- Moves with the racking drive of a circuit breaker and turns the position pointer at the front, in both directions.
- Datum, breaker connected: x from the middle, y rearward from the cradle's front edge, z up from its underside.
- Carried by a steel rack: x ±8, z 3 to 13.5, front end at y 124. It travels 50 mm forward over a floor at z 3.
- Pointer rod: axis along y at x -45, z 26. Its 5 mm arm, 22 long, points toward the rack at y 96.
- Arm angle from horizontal: -45° connected, -30° after 9.4 mm (breaker unhooked), 0° after 39.7 (test), +45° after 50 (disconnected).
- A bearing block stands at y 150 to 160, x ±26 at its foot. A 25 mm square nut sits on the rack.
- The rod is in place first; the rack comes in from behind, and only then is the bearing block set over it from above.
- Only pointer friction loads it. Indoors; 3,000 a year.

A slot that encloses the arm can both lift and lower it, so the pointer needs no return spring. The plate is 2 mm DC01, laser-cut with the slot and folded once. The upright stands 10 mm from the pointer's axis, and the foot lies on the floor and is welded to the rack's side.

At that distance the slot's height follows 10 x tan(angle): z 16 connected, 20.2 unhooked, 26 at test and 36 disconnected. Its width has to change too, because a round arm crossing the sheet at a slant needs more height. Level, 5.2 mm is enough; at 45° it takes 5/cos 45° + 2 x tan 45° = 9.1, so the slot is 9.3 there.

The slot is open at the front edge, so the plate slides over the arm as the rack goes in. The foot is cut back at its rear end and passes the bearing block with 1 mm to spare. The plate is zinc plated with the rack.

The model, in build123d:

```python
"""Push plate."""

import math
from build123d import *

def polar(centre, radius, angle):
    return centre[0] + radius * math.cos(math.radians(angle)), centre[1] + radius * math.sin(math.radians(angle))


def bearing(start, end):
    return math.degrees(math.atan2(end[1] - start[1], end[0] - start[0]))


def swing(centre, start, end):
    return (bearing(centre, end) - bearing(centre, start) + 180) % 360 - 180


PIN_PLAY = 0.1
PLATE = 3
MID_Z = 163
RACKING = 54
TEST = 42
SCREW_Z = 26
SCREW_BEARING_Y = (150, 160)
RACK_W = 16
CAM_PIVOT = (162, 111)
DRAWN_PIN = (205, MID_Z)
CAM_DWELL = 12
CAM_SWING, TEST_SWING = (CAM_DWELL + swing(CAM_PIVOT, DRAWN_PIN, polar(DRAWN_PIN, travel + PIN_PLAY, 180)) for travel in (RACKING, TEST))
SECTOR_TEETH = 80
GEAR_TEETH = 24
RACK_MODULE, PINION_TEETH = 1.5, 18
PINION_R = RACK_MODULE * PINION_TEETH / 2
RACK_TRAVEL = math.radians(CAM_SWING * SECTOR_TEETH / GEAR_TEETH) * PINION_R
POINTER_X = -45
POINTER_Y = 96
RAMP_X = -35
ROD_D = 5


def outline(*points, r=0):
    """A polygon; a third number at a corner, or r for all of them, rounds it."""
    area = sum(a[0] * b[1] - a[1] * b[0] for a, b in zip(points, points[1:] + points[:1]))
    with BuildSketch(mode=Mode.PRIVATE) as sketch:
        Polygon(*[p[:2] for p in (points if area > 0 else points[::-1])], align=None)
        for p in points:
            if radius := p[2] if len(p) > 2 else r:
                fillet(sketch.vertices().sort_by_distance((*p[:2], 0))[0], radius)
    return sketch.sketch


def rect(u0, u1, v0, v1, r=0):
    return outline((u0, v0), (u1, v0), (u1, v1), (u0, v1), r=r)


def link(a, b, radius_a, radius_b=None):
    """Two circles and their tangents: a link, an arm or a slot."""
    radius_b = radius_b or radius_a
    way, spread = bearing(a, b), math.degrees(math.acos((radius_a - radius_b) / math.dist(a, b)))
    with BuildSketch(mode=Mode.PRIVATE) as sketch:
        with BuildLine():
            ThreePointArc(*[polar(a, radius_a, way + k) for k in (spread, 180, -spread)])
            ThreePointArc(*[polar(b, radius_b, way + k) for k in (-spread, 0, spread)])
            for k in (spread, -spread):
                Line(polar(a, radius_a, way + k), polar(b, radius_b, way + k))
        make_face()
    return sketch.sketch


def folded(thickness, radius, *points):
    """The edge view of bent sheet, from its middle line and inside radius."""
    ways = [bearing(a, b) for a, b in zip(points, points[1:])]
    faces = {1: [], -1: []}
    for point, before, after in zip(points, ways[:1] + ways, ways + ways[-1:]):
        bend = (after - before + 180) % 360 - 180
        for side, corners in faces.items():
            corner = polar(point, side * thickness / 2 / math.cos(math.radians(bend / 2)), before + bend / 2 + 90)
            corners.append((*corner, 0 if not bend else radius if side * bend > 0 else radius + thickness))
    return outline(*faces[1], *faces[-1][::-1])


def pad(axis, start, end, *sketches, draft=0, r=0, mode=Mode.ADD):
    """Extrudes sketches along an axis; with draft they narrow from start to end, and r rounds the end."""
    plane = {"x": Plane.YZ.offset(start), "y": Plane.XZ.offset(-start), "z": Plane.XY.offset(start)}[axis]
    depth = start - end if axis == "y" else end - start
    bases = [face if face.normal_at().Z > 0 else -face for sketch in sketches for face in sketch.faces()]
    prisms = [Solid.extrude(face, (0, 0, abs(depth))) for face in bases]
    if draft:
        prisms = [prism.draft(prism.faces().sort_by(Axis.Z)[1:-1], Plane.XY, draft) for prism in prisms]
    if r:
        prisms = [prism.fillet(r, prism.faces().sort_by(Axis.Z)[-1].edges()) for prism in prisms]
    add([plane * (prism if depth > 0 else prism.mirror(Plane.XY)) for prism in prisms], mode=mode)


def cut(axis, start, end, *sketches, draft=0, r=0):
    pad(axis, start, end, *sketches, draft=draft, r=r, mode=Mode.SUBTRACT)


def station(travel, angle):
    slope = math.tan(math.radians(angle))
    return (POINTER_Y + travel, SCREW_Z + (RAMP_X - POINTER_X) * slope), abs(slope) + ROD_D / 2 / math.cos(math.radians(angle)) + PIN_PLAY

unlocked, test = (RACK_TRAVEL * turn / CAM_SWING for turn in (CAM_DWELL, TEST_SWING))
slot = [station(*at) for at in ((-12, -45), (0, -45), (unlocked, -30), (test, 0), (RACK_TRAVEL, 45))]  # rack travel, pointer angle
start, end = POINTER_Y - 6, POINTER_Y + RACK_TRAVEL + 12
with BuildPart() as plate:
    pad("y", start, end, folded(2, 2, (RAMP_X, 48), (RAMP_X, PLATE + 1), (-RACK_W / 2, PLATE + 1)))
    cut("z", PLATE, PLATE + 2, rect(RAMP_X + 8, 0, SCREW_BEARING_Y[0] - 2, end))
    cut("x", RAMP_X - 1, RAMP_X + 1, *[link(a, b, radius_a, radius_b) for (a, radius_a), (b, radius_b) in zip(slot, slot[1:])])

result = plate.part
```
